A chair's side table is propped by two-bar braces with a knee that locks. This is the upper bar of the rear one. From its pivot on the table, a 5 mm pin, the knee's 4 mm pin is 104.5 mm away. The lower bar, 14 mm wide, 2 mm thick and 80.4 mm between pins, lies 1 mm off this bar's inner face. When locked it points 5.0 degrees outward of this bar's line, which puts the knee 4 mm past centre, and this bar must stop it there. The user pushes a moulded cap: its socket is 12 x 1.7 mm and 7 mm deep, centred 14 mm beyond the knee, with its mouth 11 mm outward of the centreline. The brace carries 162 N in compression. Nothing may stand more than 6 mm off the inner face. Outdoors, 60,000 a year.

Pivots, stop and cap mount can all come from one strip of 2 mm S355, blanked and bent in a progressive die, then powder coated. The bar is 14 mm wide. Taken as one 185 mm strut, the brace buckles at π² x 210,000 x 9.3 / 185² = 563 N; at 1 mm thick it would buckle at 70 N.

The bar runs 37 mm past the knee, to give the stop a lever. There an 8 mm wide lug is bent up by 4.5 mm, enough to cross the 1 mm gap and the lower bar's 2 mm edge. Its face lies 10.4 mm from the centreline: 7 / cos 5° + 37 x tan 5°, plus 0.1 mm for the coat. It bears only 162 x 4 / 37 = 18 N.

For the cap an ear, 12 mm wide, reaches 18 mm out from the centreline and fills the socket's 7 mm. Barbs of 0.6 mm on both edges bite into the socket's ends.

The model, in FreeCAD:

```python
"""Rear upper brace. Beyond the knee: a barbed ear for the finger cap, and a lug that stops on the lower brace's edge."""

import FreeCAD as App
import Part
from FreeCAD import Vector
from math import asin, atan2, cos, sin, sqrt, tan

WIDTH = 570
RIM_RIVET = 5
SMALL_RIVET = 4
HOLE_PLAY = 0.3
RIM_HOLE = RIM_RIVET + HOLE_PLAY
SMALL_HOLE = SMALL_RIVET + HOLE_PLAY
HINGE_Z, BRACE_Z = 510, 367
BRACE_AT = 117
PLATE = 2
BAR_W = 14
UPPER_L, OVER_CENTRE = 104.5, 4  # the knee locks this far past the straight line
TOE, TOE_R, LUG_W, LUG_H, LUG_R = 37, 5, 8, 4.5, 1.6  # the upper bar beyond its knee
EAR_AT, EAR_W, EAR_OUT, BARB_L, BARB_H = 14, 12, 18, 4, 0.6  # inside the finger cap
UPPER_SLOPE = atan2(HINGE_Z - BRACE_Z, BRACE_AT) - asin(OVER_CENTRE / UPPER_L)
BRACE_TOP = (WIDTH / 2 + BRACE_AT, HINGE_Z)
KNEE = (BRACE_TOP[0] - UPPER_L * cos(UPPER_SLOPE), HINGE_Z - UPPER_L * sin(UPPER_SLOPE))
KINK = atan2(KNEE[1] - BRACE_Z, KNEE[0] - WIDTH / 2) - UPPER_SLOPE
LUG_X = BAR_W / 2 / cos(KINK) + TOE * tan(KINK) + 0.1  # with room for the coat
UPPER_HOLES = [(0, RIM_HOLE), (UPPER_L, SMALL_HOLE)]
EAR_EDGE = [(0, 0), (EAR_OUT - BARB_L, 0), (EAR_OUT - BARB_L, BARB_H), (EAR_OUT - BARB_L + 1, BARB_H), (EAR_OUT, 0)]
EAR = [(x, UPPER_L + EAR_AT + e * (EAR_W / 2 + y)) for e in (-1, 1) for x, y in EAR_EDGE[::-e]]

hand = 1


def line(a, b):
    return Part.LineSegment(a, b).toShape()


def arc(a, b, c):
    return Part.Arc(a, b, c).toShape()


half = BAR_W / 2
end = UPPER_L + TOE
diag = sqrt(0.5)

# the bar, round at the rim and with one rounded corner at the toe
a = Vector(-half, 0, 0)
b = Vector(half, 0, 0)
c = Vector(half, end, 0)
d = Vector(-half + TOE_R, end, 0)
e = Vector(-half, end - TOE_R, 0)
corner = Vector(-half + TOE_R * (1 - diag), end - TOE_R * (1 - diag), 0)
outline = Part.Wire([arc(a, Vector(0, -half, 0), b), line(b, c), line(c, d), arc(d, corner, e), line(e, a)])
strip = Part.Face(outline).extrude(Vector(0, 0, PLATE))

ear_points = [Vector(x, y, 0) for x, y in EAR]
ear = Part.Face(Part.makePolygon(ear_points + ear_points[:1])).extrude(Vector(0, 0, PLATE))


def lug_point(x, z):
    return Vector(x, end - LUG_W, z)


# both bends of the lug share one centre
bend_x, bend_z = LUG_X - LUG_R, PLATE + LUG_R
outer_r = LUG_R + PLATE
p = [
    lug_point(0, 0),
    lug_point(bend_x, 0),
    lug_point(LUG_X + PLATE, bend_z),
    lug_point(LUG_X + PLATE, PLATE + LUG_H),
    lug_point(LUG_X, PLATE + LUG_H),
    lug_point(LUG_X, bend_z),
    lug_point(bend_x, PLATE),
    lug_point(0, PLATE),
]
profile = Part.Wire([
    line(p[0], p[1]),
    arc(p[1], lug_point(bend_x + outer_r * diag, bend_z - outer_r * diag), p[2]),
    line(p[2], p[3]),
    line(p[3], p[4]),
    line(p[4], p[5]),
    arc(p[5], lug_point(bend_x + LUG_R * diag, bend_z - LUG_R * diag), p[6]),
    line(p[6], p[7]),
    line(p[7], p[0]),
])
lug = Part.Face(profile).extrude(Vector(0, LUG_W, 0))

brace = strip.fuse(ear).fuse(lug)
for y, d in UPPER_HOLES:
    brace = brace.cut(Part.makeCylinder(d / 2, PLATE, Vector(0, y, 0)))
brace = brace.removeSplitter()
if hand < 0:
    brace = brace.mirror(Vector(0, 0, 0), Vector(1, 0, 0))

result = brace
Part.show(result)
```
